Needed: 20 a year of the short member that holds a robot's bumper off its frame, two at each end of the vehicle. It runs level from the flat face of an upright 50 mm square frame post to the flat face of a 60 mm square bumper tube, 140 mm away, with all three on one centre line. Towing the vehicle up its steepest slope puts up to 3.2 kN on the nearer member, along it or across it, acting 210 mm from the post's face. The place is open to mud, stones and water.

The pull across the member decides its section: 3.2 kN x 210 mm = 672 N m at the post. A 50 x 50 x 1.5 mm tube has a section modulus of about 4430 mm³, so it sees 152 MPa. S355 leaves a factor of 2.3 there; S235 would leave 1.5.

A square tube is equally stiff up, down and sideways, which suits a pull from any direction. At 50 mm its side walls line up with those of the post, and the 60 mm bumper leaves a 5 mm step above and below for a fillet weld.

The piece is sawn square at 140 mm and needs no holes or caps, because post and bumper close both ends. It is coated with the welded frame.

The model, in build123d:

```python
"""Bumper horn, drawn along z about its middle; the post's face lies at one end, half its length from the origin."""

from build123d import *

RIVET_NUT_HOLE = 9
LASHING_NUT_HOLE = 11
RIVET_NUT_SINK = {RIVET_NUT_HOLE: 10.2, LASHING_NUT_HOLE: 12.2}
TUBE = 50
WALL = 1.5
FRAME_END = 930
BUMPER = 60
BUMPER_Y = 1100
HORN_L = BUMPER_Y - BUMPER / 2 - FRAME_END
X = Vector(1, 0, 0)
Z = Vector(0, 0, 1)


def at(origin, z=Z, x=None):
    """The place at origin whose own z, and x if given, point those ways."""
    return Location(Plane(origin, x_dir=x, z_dir=z))


def tube_section(w, h, wall, plane=Plane.XY):
    with BuildSketch(plane) as section:
        RectangleRounded(w, h, 2 * wall)
        RectangleRounded(w - 2 * wall, h - 2 * wall, wall, mode=Mode.SUBTRACT)
    return section.sketch


def wall_hole(d, wall):
    """A rivet nut's hole is countersunk, so that its head lies flush."""
    if d in RIVET_NUT_SINK:
        CounterSinkHole(d / 2, RIVET_NUT_SINK[d] / 2, wall + 2, 90)
    else:
        Hole(d / 2, wall + 2)


w = TUBE
h = TUBE
wall = WALL
length = HORN_L
hole = None
places = ()

with BuildPart() as piece:
    extrude(tube_section(w, h, wall), amount=length / 2, both=True)
    for z in places:
        with Locations(at((w / 2, 0, z), X)):
            wall_hole(hole, wall)

result = piece.part
```
